Three lift towers need a common foot plate: two stand on fixed plinths, the third on four ball blocks that slide 2.38 mm. From the lift's axis, the blocks' M4 threads lie 17 and 43 to each side and 9.5, 35.5, 89.5 and 115.5 to the rear, the plinths take M4 screws in the outer rows and have 6 mm dowels at 43 to each side and 49 to the rear, a 12 thick upright stands on top, its front face at 90, with legs from 33 to 52 each side, cheeks 104 apart are held by M5 screws at -1.5, 62.5 and 126.5, and a nut plate lies against the front edge at -10, with two M4 screws 19 apart, all edge screws 6 above the blocks. The nut pushes with 120 N, a jammed lift loads its axis with 64 N, and 120 are needed a year.

One hole pattern serves both kinds of tower: sixteen M4 holes match the four ball blocks, and the plinths use some of the outer ones. That makes 120 equal plates a year, milled from aluminium plate to 104 x 145 x 12.

The holes have counterbores 4.5 deep, which put the heads 0.5 under the surface. They must be sunk, because the upright's legs stand partly over two of them.

Two bores of 6.02 slip over the plinths' dowels. Behind the upright, two press-fit holes of 3.98 take 4 mm pins, 84 apart, and the upright is pushed against these. All pin holes are cut in one holding, so the upright stands square to the plinths.

The edges carry threads too: three M5 in each side for the cheeks, two M4 in front for the nut plate. At 12 thick, 3.5 of metal remains above and below an M5 thread, and 4 at the nut plate's M4 threads.

The model, in build123d:

```python
"""Lift foot. Its origin is the middle of its underside, 62.5 behind the lift's axis; y points to the rear."""

import math
from dataclasses import dataclass
from build123d import *

X = Vector(1, 0, 0)
Y = Vector(0, 1, 0)
Z = Vector(0, 0, 1)
MID = Align.CENTER
MIN = Align.MIN
ABOVE = (MID, MID, MIN)
CUT = Mode.SUBTRACT
SIDES = (-1, 1)


def row(count, pitch, middle=0):
    return [middle + (k - (count - 1) / 2) * pitch for k in range(count)]


CAP = "Cap screw"
FLAT = "Countersunk screw"
THREAD_PITCH = {3: 0.5, 4: 0.7, 5: 0.8, 6: 1, 8: 1.25, 10: 1.5}
CLEARANCE = {3: 3.4, 4: 4.5, 5: 5.5, 6: 6.6, 8: 9}
COUNTERBORE = {3: 6.5, 4: 8, 5: 10, 6: 11, 8: 17}
FLAT_HEAD = 2.24  # times the thread's diameter


@dataclass
class Bolts:
    """A set of like screws. The points lie on the face of the tapped piece, and way is where the screws point."""
    kind: str
    d: int
    length: float
    grip: float  # what is clamped under the head
    way: Vector
    points: list
    sink: float = 0  # depth of the counterbore
    through: float = 0  # thickness of a piece that is tapped right through


DOWEL_HOLE = 6.02
PIN_D = 4
PIN_SEAT = 3.98
PLATE = 12  # structural aluminium plate


@dataclass
class Guide:
    """A profile rail and its ball block."""
    rail_w: float
    rail_h: float
    waist: float
    pitch: float
    hole: float
    head: float
    sink: float
    height: float
    gap: float
    block_w: float
    block_l: float
    steel_l: float
    along: float
    across: float
    thread: int
    deep: float

    def holes(self, length, middle=0):
        return row(int((length - 10) // self.pitch) + 1, self.pitch, middle)

    def block_holes(self):
        return [(a, b) for a in row(2, self.along) for b in row(2, self.across)]


G15 = Guide(15, 15, 11, 60, 4.5, 7.5, 5.3, 28, 4.3, 34, 61.4, 39.4, 26, 26, 4, 5)
BASE_Z = 40  # its top face
TOWER_W, CHEEK_T = 104, 8
LIFT_FOOT_L, LIFT_FOOT_AT = 145, Vector(0, 62.5, BASE_Z + G15.height)
LIFT_FOOT_FRONT = LIFT_FOOT_AT.Y - LIFT_FOOT_L / 2
SPINE_AT = Vector(0, 90, LIFT_FOOT_AT.Z + PLATE)
LIFT_RAIL_XS = row(2, 84)
CHEEK_FOOT_BOLTS = {s: Bolts(CAP, 5, 16, CHEEK_T, -X * s, [LIFT_FOOT_AT + (s * TOWER_W / 2, y, PLATE / 2) for y in row(3, 64)]) for s in SIDES}
FOOT_PINS = [SPINE_AT + (x, PLATE + PIN_D / 2, 0) for x in LIFT_RAIL_XS]  # the spine stands against these, and is set plumb before the cheeks' screws are tightened
SHIFT_RAIL_XS = row(2, 60)
SHIFT_BLOCK_YS = row(2, 80, LIFT_FOOT_AT.Y)
LIFT_FOOT_BOLTS = Bolts(CAP, 4, 12, 7.5, -Z, [Vector(x + b, y + a, LIFT_FOOT_AT.Z) for x in SHIFT_RAIL_XS for y in SHIFT_BLOCK_YS for a, b in G15.block_holes()], sink=4.5)
PLINTH_X = SHIFT_RAIL_XS[1] + G15.across / 2
PLINTH_DOWELS = [Vector(s * PLINTH_X, 49, BASE_Z) for s in SIDES]  # through each plinth, into base and foot
SHIFT_PLATE_T = 10
SHIFT_PLATE_BOLTS = Bolts(CAP, 4, 20, SHIFT_PLATE_T, Y, [Vector(x, LIFT_FOOT_FRONT, LIFT_FOOT_AT.Z + PLATE / 2) for x in row(2, 19)])


def facing(point, way, x_dir=None):
    """A place whose z axis points along way."""
    return Plane(point, x_dir=x_dir or (Y if abs(Vector(way).X) > 0.5 else X), z_dir=way).location


def bore(points, way, d, depth):
    with Locations(*[facing(p, way) for p in points]):
        Cylinder(d / 2, depth, align=ABOVE, mode=CUT)


def blind_threads(points, way, d, depth):
    bore(points, way, d, depth)
    bore(points, way, round(d - THREAD_PITCH[d], 1), depth + 3 * THREAD_PITCH[d])


def tapped_holes(origin, *sets):
    for b in sets:
        points = [p - origin for p in b.points]
        if b.through:
            bore(points, b.way, b.d, b.through)
        else:
            blind_threads(points, b.way, b.d, math.ceil(b.length - b.grip + 1.5 * THREAD_PITCH[b.d]))


def clearance_holes(origin, *sets):
    for b in sets:
        seats = [p - origin - b.way * b.grip for p in b.points]
        bore(seats, b.way, CLEARANCE[b.d], b.grip)
        if b.sink:
            bore(seats, -b.way, COUNTERBORE[b.d], b.sink)
        if b.kind == FLAT:
            with Locations(*[facing(p, b.way) for p in seats]):
                Cone(FLAT_HEAD * b.d / 2, b.d / 2, (FLAT_HEAD - 1) * b.d / 2, align=ABOVE, mode=CUT)


with BuildPart() as foot:
    Box(TOWER_W, LIFT_FOOT_L, PLATE, align=ABOVE)
    clearance_holes(LIFT_FOOT_AT, LIFT_FOOT_BOLTS)
    tapped_holes(LIFT_FOOT_AT, SHIFT_PLATE_BOLTS, *CHEEK_FOOT_BOLTS.values())
    bore([p + Z * G15.height - LIFT_FOOT_AT for p in PLINTH_DOWELS], Z, DOWEL_HOLE, PLATE)
    bore([p - LIFT_FOOT_AT for p in FOOT_PINS], -Z, PIN_SEAT, PLATE)

result = foot.part
```
